- Carries a gear motor that hangs upright under a processing chamber. One each, 600 a year.
- Datum: the motor's axis and the plate's upper face; sizes in mm.
- Motor: 56 across, 1.3 kg, below the plate. It has a locating spigot 26 across and 2 high, and four M5 threads 10 deep at (±16, ±16).
- Four pillars, 10 across, end on the upper face at (±37, ±37). M5 screws come up through them from below.
- Motor torque: 24 Nm.
- A coupling on the motor's shaft, 33 across, turns 1 mm above the upper face, between the heads of the motor screws.
- A stick-on cable mount, 19 x 19, needs a flat place on top at (-33, 14).
- Hoses, some with heating cuffs, hang all round, outside a radius of 65.
- Solvent vapour and a few drips.

At 24 Nm each motor screw, 22.6 mm from the axis, takes 24,000 / (4 x 22.6) = 265 N. In 3 mm sheet that is 265 / (5 x 3) = 18 MPa under the screw, so 3 mm is ample. It also exceeds the 2 mm spigot, which therefore doesn't stand proud.

The outline is a 90 mm square with 8 mm corners, centred on the pillar holes. The corners reach 60 mm from the axis and stay clear of the hoses; the left side still has room for the cable mount.

The 26.4 mm centre hole locates the motor. All eight screw holes are 5.5 mm, so motor and pillars can settle before they are tightened. Everything is one flat laser-cut blank of stainless 304, tumbled, with no bend, thread or coating.

The model, in OpenSCAD:

```openscad
// Motor plate. z = 0 is its underside, on the motor; the upper face, the brief's datum, is at z = 3.

$fn = 96;

PILLARS = [for (x = [-37, 37], y = [-37, 37]) [x, y]];
MOTOR_PLATE_T = 3;
MOTOR_SCREWS = [for (x = [-16, 16], y = [-16, 16]) [x, y]];
eps = 0.01;

// Holes through the plate at the points.
module holes(points, d) {
    for (p = points)
        translate([p[0], p[1], -eps])
            cylinder(d = d, h = MOTOR_PLATE_T + 2 * eps);
}

module oblong(w, h, r) {
    offset(r = r)
        square([w - 2 * r, h - 2 * r], center = true);
}

difference() {
    linear_extrude(height = MOTOR_PLATE_T)
        oblong(90, 90, 8);
    holes([[0, 0]], 26.4);
    holes(concat(PILLARS, MOTOR_SCREWS), 5.5);
}
```
